A servo motor's encoder needs a lid that keeps water out and carries its receptacle. Sizes in mm, rearward from the joint face; y is up.

- Housing spigot 70.94 x 3.7 with a 71 x 1.5 O-ring round its root; a 3.5 wide notch at its bottom, from 1.5 up, must allow one position only.
- Inside: a plate 68 across with three screw heads up to 4.2, at 2, 6 and 10 o'clock within radius 26; a board 38 across up to 16.5; leads looped up to 24.3, within radius 19.
- Four M4 x 16 screws at (-22, 35.5) and every quarter turn, into threads 10.5 deep in aluminium; they must stay tight.
- Receptacle facing up at 15.6, seated 25.3 above the axis; foot 7.8 along the motor, 5.6 across, 3.5 deep; four M2 screws hold its plug, at ±7 along, ±4.1 across. Its transit cap has a rim 18.5 x 15.3.
- 80 square, 30 long at most; past each corner a key must reach a flange bolt, on a 90 circle.
- Joint near 120 °C; IP67.
- 20,000 a year.

Nothing inside is located by the lid, so a plastic moulding will do. PBT with 30% glass stands the heat, and the bore can stay as moulded at 71.25 mm.

An 8 mm plate covers the joint, hollowed to a general wall of 2.2 mm, and a dome 45 mm across rises to 27 mm over the board and leads. The mouth of the bore is 74.6 mm wide and 1.2 mm deep, which squeezes the 1.5 mm O-ring by a fifth.

Plastic creeps under a screw head when hot, so each M4 hole is 5.96 mm wide and takes a pressed-in steel sleeve as long as the plate is thick. A 3 mm key in the bore finds the spigot's notch, behind the seal.

The cap's rim reaches down to 6.35 mm, below the top of the plate, so a relief about 16 mm wide and 2 mm deep makes room. Four brass inserts are moulded in for the M2 screws.

The model, in FreeCAD:

```python
"""Encoder cover.

z runs rearward from the joint face. OVERALL and the sizes that end in _AT count from the motor's mounting face, 126 ahead of it.
"""

import math

import FreeCAD as App
import Part
from FreeCAD import Vector

SQUARE = 80
CHANNEL_R, CHANNEL_LIP_R, CHANNEL_SPLAY = 5.2, 3, 6  # corner channels, which let a key reach the flange bolts
COVER_AT = 126
OVERALL = 153
LOBE_X, LOBE_Y = 22, 35.5  # tie screws take one lobe of each corner, cover screws the other
CORE_DRAFT = 3.5
MOULD_DRAFT = 1
COVER_REGISTER_D = 71.25
REGISTER_DEPTH = 4
GLAND_D = 74.6
GLAND_DEPTH = 1.2
GLAND_EDGE = 0.2
BOLT_CIRCLE = 90
INSERT_D, INSERT_L = 3, 2.5
PRESS = 0.04
SMALL_PAD_R = 2
SMALL_SCREWS = (14, 8.2)
SOCKET_FOOT, SOCKET_TAIL, SOCKET_PLAY = (7.8, 5.6), 1.5, 0.4  # foot and shoulder are coated with sealant before they go in
ENCODER_FOOT_H = 3.5
COVER_T, COVER_WALL = 8, 2.2
LIMITER_D = 6  # steel sleeves take the cover screws' preload off the plastic
COVER_KEY_W, COVER_KEY_PLAY, COVER_KEY_FROM = 3, 0.5, 2  # a key in the register and a notch in the spigot, behind the seal: the cover fits one way
DOME_D, DOME_EDGE_R = 45, 2
ENCODER_PLUG_AT, ENCODER_PAD, ENCODER_PAD_Y = 141.6, (19, 14.4), 25.3
PLUG_RELIEF_W, PLUG_RELIEF_DEPTH, PLUG_RELIEF_SPLAY = 16, 2, 1
LOBE_POCKET, LOBE_POCKET_R = ((12.5, 37.3), (17, 35.1), (17, 37.3)), 1  # cored beside each screw, outside the seal
PANEL_W, PANEL_END_AT, PANEL_DEPTH = 25, 146.5, 0.8  # sunk panels on the dome's sides
RETAINER_D = 68


def slope(degrees):
    return math.tan(math.radians(degrees))


def pinwheel(x, y):
    return [(x, y), (-y, x), (-x, -y), (y, -x)]


TIE_SCREWS, COVER_SCREWS = pinwheel(LOBE_X, LOBE_Y), pinwheel(-LOBE_X, LOBE_Y)
SMALL_HOLES = [(i * SMALL_SCREWS[0] / 2, j * SMALL_SCREWS[1] / 2) for i in (-1, 1) for j in (-1, 1)]


def outline(corners, z=0, grow=0):
    """Wire through anticlockwise (x, y, radius) corners, its sides moved outward by grow; a radius of None keeps a corner sharp."""
    points = [Vector(x, y, z) for x, y, _ in corners]
    runs = []
    for i, (_, _, radius) in enumerate(corners):
        p = points[i]
        a = (p - points[i - 1]).normalize()
        b = (points[(i + 1) % len(points)] - p).normalize()
        normal_a, normal_b = Vector(a.y, -a.x, 0), Vector(b.y, -b.x, 0)
        out = (normal_a + normal_b) * (1 / (1 + a.dot(b)))
        if radius is None:
            runs.append([p + out * grow])
            continue
        signed = math.copysign(radius, a.cross(b).z)  # negative in a hollow corner
        centre = p - out * signed
        r = signed + grow
        runs.append([centre + normal_a * r, centre + out * (r / out.Length), centre + normal_b * r])
    edges = []
    for i, run in enumerate(runs):
        edges.append(Part.LineSegment(runs[i - 1][-1], run[0]).toShape())
        if len(run) == 3:
            edges.append(Part.Arc(*run).toShape())
    return Part.Wire(edges)


def rectangle(length, width, radius=None, y=0):
    """Corners of a rectangle centred on (0, y)."""
    return [(i * length / 2, y + j * width / 2, radius) for i, j in ((-1, -1), (1, -1), (1, 1), (-1, 1))]


def tapered(corners, height, taper, place=App.Placement()):
    """Solid on the given outline that narrows by taper degrees away from it."""
    end = outline(corners, height, -abs(height) * slope(taper))
    solid = Part.makeLoft([outline(corners), end], True, True)
    return solid.transformed(place.toMatrix())


def at_height(z):
    return App.Placement(Vector(0, 0, z), App.Rotation())


def turned(points, rounds=()):
    """The solid that a half section of (radius, z) points sweeps about z; rounds: (index of a point, radius)."""
    radii = dict(rounds)
    section = outline([(x, z, radii.get(i)) for i, (x, z) in enumerate(points)])
    section.rotate(Vector(0, 0, 0), Vector(1, 0, 0), 90)
    return Part.Face(section).revolve(Vector(0, 0, 0), Vector(0, 0, 1), 360)


def frame_outline():
    root = (BOLT_CIRCLE / 2 - CHANNEL_R / math.sin(math.radians(45 + CHANNEL_SPLAY))) / math.sqrt(2)
    lip = root - (SQUARE / 2 - root) * slope(CHANNEL_SPLAY)
    corners = []
    for start, middle, end in zip(pinwheel(SQUARE / 2, lip), pinwheel(root, root), pinwheel(lip, SQUARE / 2)):
        corners += [(*start, CHANNEL_LIP_R), (*middle, CHANNEL_R), (*end, CHANNEL_LIP_R)]
    return corners


def register_profile(diameter, depth=REGISTER_DEPTH):
    """Half section of the gland and register that take a spigot, from the joint face at z = 0 inward."""
    r = diameter / 2
    return [(GLAND_D / 2, 0), (GLAND_D / 2, GLAND_DEPTH), (r + GLAND_EDGE, GLAND_DEPTH), (r, GLAND_DEPTH + GLAND_EDGE), (r, depth)]


def socket_pocket(plane, foot):
    """Takes a receptacle's foot, and runs on into the room behind the wall."""
    section = rectangle(*(size + SOCKET_PLAY for size in SOCKET_FOOT), 1.5)
    place = plane * at_height(-foot)
    front = tapered(section, foot, -CORE_DRAFT, place)
    back = tapered(section, -2 * SOCKET_TAIL, CORE_DRAFT, place)
    return front.fuse(back).removeSplitter()


COVER_L = OVERALL - COVER_AT
# x of the pad's plane runs along z, its y along x, and its normal along y
ENCODER_PAD_PLANE = App.Placement(
    Vector(0, ENCODER_PAD_Y, ENCODER_PLUG_AT - COVER_AT),
    App.Rotation(Vector(0, 0, 1), Vector(1, 0, 0), Vector(0, 1, 0)),
)
ENCODER_INSERT_PLACES = [ENCODER_PAD_PLANE.multVec(Vector(x, y, 0)) for x, y in SMALL_HOLES]
DOME_LEAN = (COVER_L - COVER_T) * slope(1.5)


def plug_relief(top=SQUARE / 2 + 1):
    """Room for the encoder plug in the back of the cover's plate."""
    side = [(0, PLUG_RELIEF_W / 2 - PLUG_RELIEF_SPLAY), (PLUG_RELIEF_DEPTH - 0.2, PLUG_RELIEF_W / 2), (2 * PLUG_RELIEF_DEPTH, PLUG_RELIEF_W / 2)]
    corners = [(x, -y, None) for x, y in side] + [(x, y, None) for x, y in side[::-1]]
    place = App.Placement(Vector(0, ENCODER_PAD_Y, COVER_T - PLUG_RELIEF_DEPTH + 0.2), ENCODER_PAD_PLANE.Rotation)
    return tapered(corners, top - ENCODER_PAD_Y, -MOULD_DRAFT, place)


def dome_panels():
    r, length = DOME_D / 2 - PANEL_DEPTH, PANEL_END_AT - COVER_AT - COVER_T
    box = Part.makeBox(2 * DOME_D, PANEL_W, length, Vector(-DOME_D, -PANEL_W / 2, COVER_T))
    return box.cut(Part.makeCone(r, r - length * slope(1.5), length, Vector(0, 0, COVER_T)))


def cover_skin():
    skin = tapered(frame_outline(), COVER_T, MOULD_DRAFT)
    dome = turned([(0, COVER_T), (DOME_D / 2, COVER_T), (DOME_D / 2 - DOME_LEAN, COVER_L), (0, COVER_L)], [(2, DOME_EDGE_R)])
    pad = tapered(rectangle(*ENCODER_PAD, SMALL_PAD_R), -6, -MOULD_DRAFT, ENCODER_PAD_PLANE)
    skin = skin.fuse(dome).fuse(pad).removeSplitter()
    return skin.cut(plug_relief()).cut(dome_panels()).removeSplitter()


def lobe_pockets(depth):
    corners = [(x, y, 0) for x, y in LOBE_POCKET]
    sections = [outline(corners, deep, LOBE_POCKET_R - deep * slope(MOULD_DRAFT)) for deep in (0, depth)]
    pocket = Part.makeLoft(sections, True, True)
    pair = [pocket, pocket.mirror(Vector(0, 0, 0), Vector(1, 0, 0))]
    return [p.rotated(Vector(0, 0, 0), Vector(0, 0, 1), 90 * i) for i in range(4) for p in pair]


def cover_core():
    tray, dome = COVER_T - COVER_WALL, DOME_D / 2 - COVER_WALL
    backing = COVER_T - PLUG_RELIEF_DEPTH - COVER_WALL + 0.2
    core = turned([(0, 0), *register_profile(COVER_REGISTER_D), (COVER_REGISTER_D / 2 - 0.1, tray), (dome + 0.05, tray), (dome - DOME_LEAN, COVER_L - COVER_WALL), (0, COVER_L - COVER_WALL)],
                  [(6, 0.8), (7, 1), (8, 0.8)])
    # the wall that closes the plug's relief
    wall = rectangle(PLUG_RELIEF_W + 2 * COVER_WALL, SQUARE / 4, y=dome + 1 + SQUARE / 8)
    core = core.cut(tapered(wall, tray - backing + 1, -MOULD_DRAFT, at_height(backing)))
    # key
    key = rectangle(COVER_KEY_W, COVER_WALL, y=-RETAINER_D / 2 - COVER_KEY_PLAY / 2 - COVER_WALL / 2)
    core = core.cut(tapered(key, tray - COVER_KEY_FROM + 1, -MOULD_DRAFT, at_height(COVER_KEY_FROM)))
    holes = [Part.makeCylinder((LIMITER_D - PRESS) / 2, COVER_T, Vector(x, y, 0)) for x, y in COVER_SCREWS]
    # cored to keep the wall even; the housing's tie screws lie below, their heads 0.4 short of the joint face
    holes += [Part.makeCone(2.8, 2.7, tray, Vector(x, y, 0)) for x, y in TIE_SCREWS]
    return core.multiFuse(holes + lobe_pockets(tray)).removeSplitter()


def encoder_socket_pocket():
    return socket_pocket(ENCODER_PAD_PLANE, ENCODER_FOOT_H)


cover = cover_skin().cut(cover_core()).cut(encoder_socket_pocket())
for place in ENCODER_INSERT_PLACES:
    cover = cover.cut(Part.makeCylinder(INSERT_D / 2, INSERT_L, place, Vector(0, -1, 0)))

result = cover.removeSplitter()
Part.show(result)
```
